Two of these short shafts in each robot wrist, 600 a year, carry a mitre gear at one end and a spur gear at the other, in grease. Along the shaft from the crossing of the mitre gears' axes come the mitre gear with its shims (20 to 44, splined bore 20), two ball bearings 20 × 42 × 12 at 44 and 85, with a collar of the housing between their outer rings (56.1 to 84.9, bore 37), and the spur gear (97 to 122, splined bore 20), with a circlip at each outer face and a cover at 128. The worst torque is 47 Nm, the top speed 3,030 rpm, and the mitre gear's teeth push with 2.0 kN at about 24.

Everything on this shaft has a 20 mm bore, so I keep one nominal diameter from end to end and use no shoulders. The bearings can go on from either end, and the circlips hold the outer ends of the stack. The housing's collar keeps the bearings apart, and takes the mitre gear's thrust.

The middle, from 43.5 to 97, is ground 0.01 mm over size to grip both inner rings. The splines at each end are hobbed, and each has a 9 mm relief of 17 mm diameter for the hob to run out in. The shaft ends at 126, which leaves metal behind the circlip groove and 2 mm to the cover.

The relief beside the mitre gear is the weak point. It sees 49 MPa in shear from 47 Nm, and about 83 MPa in bending from 2.0 kN on a 20 mm lever. 42CrMo4 bar, heat-treated before turning, carries this without a hardening step that could bend so slim a part.

The part in build123d (millimetres):

```python
"""Cross spindle."""

import functools
import math
from collections import namedtuple
from build123d import *

Round = namedtuple("Round", "outside inside grooves", defaults=((), ()))  # corners (r, z) with z rising; grooves (d, z, width)
Seat = namedtuple("Seat", "name on d depth cored lead over", defaults=(0, 0, 0, 5))  # round face or bore; with a lead-in it is a fit, H7
Flat = namedtuple("Flat", "name on length width over corner", defaults=(5, 10))
Back = namedtuple("Back", "name on d outside")  # the rear face of a flange, from d outward
Holes = namedtuple("Holes", "name on points d depth thread pitch sink reamed point", defaults=(0, 0, None, False, 140))
Keyseat = namedtuple("Keyseat", "d z key")
Splines = namedtuple("Splines", "size start end play", defaults=(0,))
Mitre = namedtuple("Mitre", "module teeth face bore front hub collar mounting")
Circlip = namedtuple("Circlip", "shaft groove thick slot lug back hole gap grams")


def up(z, x=0, y=0):
    return Plane((x, y, z), (1, 0, 0), (0, 0, 1))


def rear(x, y=0, z=0):
    return Plane((x, y, z), (0, 1, 0), (1, 0, 0))


def polar(radius, angle, about=(0, 0)):
    return about[0] + radius * math.cos(math.radians(angle)), about[1] + radius * math.sin(math.radians(angle))


def oblong(x0, x1, y0, y1, radius=0):
    return [(x0, y0, radius), (x1, y0, radius), (x1, y1, radius), (x0, y1, radius)]


def centred(length, width, radius=0):
    return oblong(-length / 2, length / 2, -width / 2, width / 2, radius)


def shaft(start, *steps, edge=0.5, sense=1):
    """Corners of a stepped shaft from (diameter, end) pairs, with a lead-in on every outside corner."""
    corners = []
    for k, (d, end) in enumerate(steps):
        rises = k == 0 or sense * (d - steps[k - 1][0]) > 0
        falls = k == len(steps) - 1 or sense * (d - steps[k + 1][0]) > 0
        corners += [(d / 2, start, -edge * rises), (d / 2, end, -edge * falls)]
        start = end
    return corners


def toothed(splines, relief_first=False):
    """The steps of a shaft under its splines and their relief."""
    teeth = (splines.size - SPLINE_TIP, splines.end)
    return [(splines.size - RELIEF, splines.start), teeth] if relief_first else [teeth, (splines.size - RELIEF, splines.end + RUN_OUT)]


def groove(clip, face, side):
    """The groove of a circlip that bears on a face, on that side of it."""
    return clip.groove, face if side > 0 else face - clip.slot, clip.slot


def mitre_groove(clip, mitre):
    """The circlip lies on the outer flank, so the shims leave the gear no end float."""
    return clip.groove, mitre.front - clip.thick, clip.slot


STOCK = 4
SPLINE_MODULE = 0.6
SPLINE_ANGLE = 25
SPLINE_TIP = 0.25
RELIEF = 3
RUN_OUT = 9
SPLINE_ROOT = SPLINE_TIP + 4.5 * SPLINE_MODULE
SHIM = 0.5
GRIP = 0.01  # k5, ground, under an inner ring that turns; the other rings slide into H7 seats and lie against shoulders
CLIP_20 = Circlip(20, 19, 1.2, 1.3, 4, 2.6, 2, 3.6, 1.3)
LARGE_MITRE, SMALL_MITRE = Mitre(3, 28, 15, 45, 35, 58, 54, 64), Mitre(2.5, 22, 11, 20, 20, 30, 27, 44)
LARGE_MITRE_SPLINES, SMALL_MITRE_SPLINES = (Splines(m.bore, start, m.mounting - SHIM - RUN_OUT) for m, start in ((LARGE_MITRE, 31), (SMALL_MITRE, 17)))
CARTRIDGE_END = 97
CROSS_SPINDLE_SPLINES = [SMALL_MITRE_SPLINES, Splines(20, CARTRIDGE_END + RUN_OUT, 126)]
CROSS_SPINDLE = Round(shaft(SMALL_MITRE_SPLINES.start, *toothed(SMALL_MITRE_SPLINES), (20 + GRIP, CARTRIDGE_END), *toothed(CROSS_SPINDLE_SPLINES[1], True)), (),
                      [mitre_groove(CLIP_20, SMALL_MITRE), groove(CLIP_20, 122, 1)])


def contour(corners, closed=True):
    """The way round an outline, as points (x, y, radius); a radius, positive to the left, is that of the arc which ends there."""
    way = []
    for k, corner in enumerate(corners):
        size = corner[2] if len(corner) > 2 and (closed or 0 < k < len(corners) - 1) else 0
        if not size:
            way.append((corner[0], corner[1], 0))
            continue
        here = Vector(*corner[:2])
        back, on = ((Vector(*corners[(k + step) % len(corners)][:2]) - here).normalized() for step in (-1, 1))
        leg = -size if size < 0 else size / math.tan(math.radians(back.get_angle(on)) / 2)
        a, b = here + back * leg, here + on * leg
        way += [(a.X, a.Y, 0), (b.X, b.Y, math.copysign(max(size, 0), on.cross(back).Z))]
    return way


def outline(corners):
    way = contour(corners)
    with BuildSketch() as sketch:
        with BuildLine():
            for a, b in zip(way, way[1:] + way[:1]):
                if b[2]:
                    RadiusArc(a[:2], b[:2], -b[2])
                elif math.dist(a[:2], b[:2]) > 1e-6:
                    Line(a[:2], b[:2])
        make_face()
    return sketch.sketch


def disc(diameter, hole=0):
    with BuildSketch() as sketch:
        Circle(diameter / 2)
        if hole:
            Circle(hole / 2, mode=Mode.SUBTRACT)
    return sketch.sketch


def slot(length, width, angle=0):
    with BuildSketch() as sketch:
        SlotOverall(length, width, rotation=angle)
    return sketch.sketch


def half_section(shape):
    """The sketch that a round piece is revolved from."""
    start, end = ([] if shape.inside and shape.inside[k][0] else [(0, shape.outside[k][1])] for k in (0, -1))
    return Plane.XZ * outline([*shape.outside, *end, *shape.inside[::-1], *start])


def spun(on, corners):
    """A body of revolution about the normal of a plane, from corners (r, z)."""
    with BuildPart() as solid:
        revolve(Plane.XZ * outline(corners))
    return on * solid.part


def slab(on, sketch, height, edge=0):
    """A wall, rib or room that is formed by a core, and so needs no draft."""
    with BuildPart() as solid:
        extrude(sketch, height, dir=(0, 0, 1))
        if edge:
            fillet(solid.faces().filter_by(Plane.XY).edges(), edge)
    return on * solid.part


def drill_point(diameter, angle):
    return diameter / 2 * math.tan(math.radians(90 - angle / 2))


def cutter(cut):
    """The solids that a machined feature takes away."""
    if isinstance(cut, Flat):
        return [slab(cut.on, outline(centred(cut.length, cut.width, cut.corner)), cut.over)]
    if isinstance(cut, Back):
        return [slab(cut.on, disc(cut.outside, cut.d), 2 * STOCK)]
    if isinstance(cut, Keyseat):
        return [slab(rear(cut.d / 2 - cut.key.shaft_depth, 0, cut.z), slot(cut.key.length, cut.key.width, 90), cut.key.shaft_depth)]
    r = abs(cut.d) / 2
    if isinstance(cut, Seat):  # a negative diameter is a spigot, cleared out to "cored"
        rest, mouth = (0, r + cut.lead) if cut.d > 0 else (cut.cored / 2, r - cut.lead)
        return [spun(cut.on, [(rest, -cut.depth), (r, -cut.depth), (r, -cut.lead), (mouth, 0), (mouth, cut.over), (rest, cut.over)])]
    core = r - cut.pitch / 2
    wall = [(core, -cut.depth), (core, -cut.thread), (r, -cut.thread)] if cut.thread else [(r, -cut.depth)]
    mouth = [(r, -cut.sink[1]), (cut.sink[0] / 2, -cut.sink[1]), (cut.sink[0] / 2, 1)] if cut.sink else [(r, 1)]
    hole = spun(Plane.XY, [(0, -cut.depth - drill_point(2 * core, cut.point)), *wall, *mouth, (0, 1)])
    return [cut.on.location * Pos(*p) * hole for p in cut.points]


def machine(*cuts):
    """Cuts faces and seats, then all holes, from the piece that is being built."""
    for holes in (False, True):
        if solids := [solid for cut in cuts if isinstance(cut, Holes) == holes for solid in cutter(cut)]:
            add(solids, mode=Mode.SUBTRACT)


def involute(pitch, angle, gap, radius, side):
    """A point on one flank of a gap about +x, which is so wide on the pitch radius."""
    pressure = math.radians(angle)
    roll = [math.tan(a) - a for a in (math.acos(min(pitch * math.cos(pressure) / radius, 1)), pressure)]
    return polar(radius, side * math.degrees(gap / (2 * pitch) + roll[0] - roll[1]))


def spline_teeth(size):
    return round((size - SPLINE_TIP) / SPLINE_MODULE) - 2


def spline_shift(size):
    return ((size - SPLINE_TIP) / SPLINE_MODULE - 2 - spline_teeth(size)) / 2


def spline_flanks(size, inner, outer, play=0):
    """Round a splined shaft, each flank as three points between two diameters."""
    teeth, radii = spline_teeth(size), (inner / 2, (inner + outer) / 4, outer / 2)
    gap = SPLINE_MODULE * (math.pi / 2 - 2 * spline_shift(size) * math.tan(math.radians(SPLINE_ANGLE))) + play
    return [[Vector(involute(SPLINE_MODULE * teeth / 2, SPLINE_ANGLE, gap, r, side)).rotate(Axis.Z, (k + 0.5) * 360 / teeth) for r in radii[::side]] for k in range(teeth) for side in (-1, 1)]


@functools.cache
def spline_section(size, inner, outer, play=0):
    teeth, flanks = spline_teeth(size), spline_flanks(size, inner, outer, play)
    with BuildSketch() as sketch:
        with BuildLine() as rim:
            for flank, following in zip(flanks, flanks[1:3]):
                ThreePointArc(*flank)
                Line(flank[-1], following[0])
            add([edge.rotate(Axis.Z, k * 360 / teeth) for edge in rim.edges() for k in range(1, teeth)])
        make_face()
    return sketch.sketch


def cut_splines(splines):
    size, start, end, play = splines
    gaps = disc(size + 2) - spline_section(size, size - SPLINE_ROOT, size, play)
    extrude(up(start) * gaps, end - start, dir=(0, 0, 1), mode=Mode.SUBTRACT)


def cut_groove(diameter, z, width):
    extrude(up(z) * disc(diameter + 8, diameter), width, mode=Mode.SUBTRACT)


def round_piece(shape, *cuts):
    with BuildPart() as piece:
        revolve(half_section(shape))
        for sizes in shape.grooves:
            cut_groove(*sizes)
        machine(*cuts)
    return piece.part


def splined_shaft(shape, *ends):
    with BuildPart() as piece:
        add(round_piece(shape))
        for splines in ends:
            cut_splines(splines)
    return piece.part


result = splined_shaft(CROSS_SPINDLE, *CROSS_SPINDLE_SPLINES)
```
